Please design the lever by which a pushrod turns a control surface on a model plane. One shape has to serve all three surfaces, so 18,000 a year.

Datum: the hinge line for x, with x forward, and the lever's seat for z; mm. The seat is flat foam, 11 along x and 14 along the hinge, centred at x -13. Two posts come up through the foam to seat level, 8 apart along the hinge, and take 2.2 mm tapping screws. On two surfaces the seat is level with the hinge line; on the third it is 5 further out, and the foam ahead of it stands 1.6 above it at x -7.5, rising to 2 at x -5. In all three the rod must act 15 from the hinge line.

The rod ends in a fork with a 1.7 gap and a 1.4 pin, and pulls or pushes along x with up to 11 N. Throw should be nearly equal both ways.

I mould it in PA6, which is tough and runs well on a steel pin.

The base is 10 x 13 x 1.5 mm with two 2.4 mm screw holes. From it a 1.5 mm blade leans forward, which leaves the fork 0.2 mm of play and puts the pin only 2 mm behind the hinge line, so both throws come out nearly equal.

There are three 1.5 mm holes, at 10, 12.5 and 15 mm. The top one gives the 15 mm lever where the seat is level with the hinge, and the lowest gives it where the seat is 5 mm out. The middle one lets an owner change the throw.

At 11 N on the top hole the blade's foot, 8 mm long, sees 11 × 13.5 = 150 N mm, about 9 MPa. Sideways it is weak: some 12 N at the tip would bend it for good. I accept that to save weight.

The blade's front edge starts inside the base, at x -9 and half the base's thickness, and comes out of its top just behind the front. Started at x -8, it would cut up to 0.6 mm into the foam ahead of the third surface's seat; from x -9 it passes 0.3 mm above that foam.

With the mould parted at the blade's middle, the base runs 6.5 mm deep each way, and straight faces would drag on the steel. So its top and its front and rear faces have 1°, which takes 0.1 mm off them at the far edges. A slide from below forms the underside and the screw holes. These holes, the pin holes and the blade's edges are at most 1.5 mm deep, and come out without draft.

The model, in CadQuery:

```python
"""Horn. x runs forward from the hinge line, which lies along y; the base lies on z = 0."""

import cadquery as cq

DRAFT = 1  # degrees; the base has it each way from the parting at the blade's middle
GLUE = 0.1  # clearance round a screw, on the radius
HORN_BASE, HORN_T, HORN_X, HORN_SCREW_Y = (10, 13), 1.5, -13, 4
HORN_HOLE_X, HORN_HOLES, HORN_TIP_R = -2, (10, 12.5, 15), 2.2
LINK_HOLE = 1.5
HORN_SCREW = (2.2, 6.5, 4.2, 1.8)
SIDES = (1, -1)  # left, right

base_x = (HORN_X - HORN_BASE[0] / 2, HORN_X + HORN_BASE[0] / 2)
base = (
    cq.Workplane("XZ")
    .center(HORN_X, (HORN_T - 1) / 2)
    .rect(HORN_BASE[0], HORN_T + 1)
    .extrude(HORN_BASE[1], both=True, taper=DRAFT)
)

# Cut to length, with a flat underside and round corners; 0.1 wider, to leave the drafted faces alone
trim = (
    cq.Workplane("XY")
    .center(HORN_X, 0)
    .rect(HORN_BASE[0] + 0.1, HORN_BASE[1])
    .extrude(2 * HORN_T)
    .edges("|Z")
    .fillet(1.5)
)

nose, top = HORN_HOLE_X + HORN_TIP_R, HORN_HOLES[-1]
blade = (
    cq.Workplane("XZ")
    .moveTo(nose, top)
    .lineTo(nose, HORN_HOLES[0] - 2)
    # The front edge starts 1 behind the base's, to pass over the foam ahead of a sunk seat
    .lineTo(base_x[1] - 1, HORN_T / 2)
    .lineTo(base_x[0] + 1, HORN_T / 2)
    .lineTo(HORN_HOLE_X - HORN_TIP_R, top)
    .threePointArc((HORN_HOLE_X, top + HORN_TIP_R), (nose, top))
    .close()
    .pushPoints([(HORN_HOLE_X, z) for z in HORN_HOLES])
    .circle(LINK_HOLE / 2)
    .extrude(HORN_T / 2, both=True)
)

screws = (
    cq.Workplane("XY")
    .pushPoints([(HORN_X, s * HORN_SCREW_Y) for s in SIDES])
    .circle(HORN_SCREW[0] / 2 + GLUE)
    .extrude(HORN_T)
)

result = base.intersect(trim).union(blade).cut(screws)
```
